A sideboard has one full-width shelf for crockery, built in during glue-up. It must carry 25 kg, sag no more than 3 mm, and match the solid wood seen round the doors. Rooms vary from 35 to 65 % relative humidity.

All sizes run from the middle of the shelf's front edge.
- Front uprights: faces 322 mm either side, ending 45 mm back. Each has a housing 20 mm deep and 20.2 mm high, open to the back.
- Side panels: 380 mm either side.
- Back posts: inner faces 360 mm either side, front faces 340 mm back. Their housings are 20 mm deep sideways, 20.5 mm high, and run 22.5 mm further back.
- Back panel: 360 mm back.
- A centre upright stands just in front and gives no support.

The shelf can be fixed at the front uprights. Dishes 320 mm deep must fit on it. Make 300 a year.

Solid wood changes depth, so only one edge may be held. The shelf is an edge-glued ash panel with its grain along the length. Glue goes on the two front tongues alone, each 16 mm long and about 45 mm deep; the back corners slide in the posts.

Ash moves about 0.8 % for three points of moisture. Over the 333 mm from the tongues' middle to the back edge that is 2.7 mm. I make the shelf 355.5 mm deep, which leaves 4.5 mm behind it. Each back corner bears on 19.5 × 15.5 mm.

At 20 mm thick it fills the housings. Taken as a beam over 720 mm, it sags about 0.4 mm under 25 kg (E = 12,000 MPa). Creep and bending across the grain add to that and are to be tested.

The router leaves a 5 mm radius in the corners beside the tongues; the 4 mm spare depth in the housings clears it. The front edge is rounded 2 mm.

The part in OpenSCAD (millimetres):

```openscad
// Shelf. Panel of edge-glued boards, glued by its tongues only, with room to swell at the back.
//
// The origin is on the underside, 155 mm behind the middle of the front edge; +Y points to the back.

$fn = 96;

WIDTH = 800;
DEPTH = 450;
OVERHANG = 5;
POST = 35;
EDGE_R = 2;
CASE_X = WIDTH / 2 - OVERHANG;
CASE_Y = DEPTH / 2 - OVERHANG;
INNER_Y = CASE_Y - POST;
PLAY = 0.5;
RECESS = 9;
PANEL_T = 6;
OPENING_W = 300;
INSIDE_DEPTH = 360;
STILE_W = 44;
HINGE_STILE_D = 75;
SHELF_T = 20;
SHELF_SWELL = 4.5;
NOTCH_R = 5;
TONGUE_L = 16;
SIDE_X = CASE_X - RECESS - PANEL_T;
BACK_Y = CASE_Y - RECESS - PANEL_T;
FRAME_Y = BACK_Y - INSIDE_DEPTH;
JAMB_X = STILE_W / 2 + OPENING_W;
eps = 0.01;

// Board notched round the front uprights (the hinge stiles), with a tongue into each.
module deck(thickness, behind) {
    tongue_x = JAMB_X + TONGUE_L;
    stile_y = HINGE_STILE_D - INNER_Y + PLAY;
    right = [
        [tongue_x, FRAME_Y],
        [tongue_x, stile_y],
        [SIDE_X - PLAY, stile_y],
        [SIDE_X - PLAY, BACK_Y - behind]
    ];
    left = [for (i = [len(right) - 1 : -1 : 0]) [-right[i][0], right[i][1]]];

    linear_extrude(thickness)
        offset(r = -NOTCH_R) offset(delta = NOTCH_R)
            polygon(concat(right, left));
}

// Waste outside a rounded edge that runs along X, with the material towards +Y and +Z.
module edge_waste(length, r) {
    rotate([90, 0, 90])
        linear_extrude(length, center = true)
            difference() {
                translate([-eps, -eps]) square(r + eps);
                translate([r, r]) circle(r);
            }
}

module shelf() {
    front_w = 2 * (JAMB_X + TONGUE_L);

    difference() {
        deck(SHELF_T, SHELF_SWELL);
        translate([0, FRAME_Y, 0])
            edge_waste(front_w + 2 * eps, EDGE_R);
        translate([0, FRAME_Y, SHELF_T])
            mirror([0, 0, 1])
                edge_waste(front_w + 2 * eps, EDGE_R);
    }
}

shelf();
```
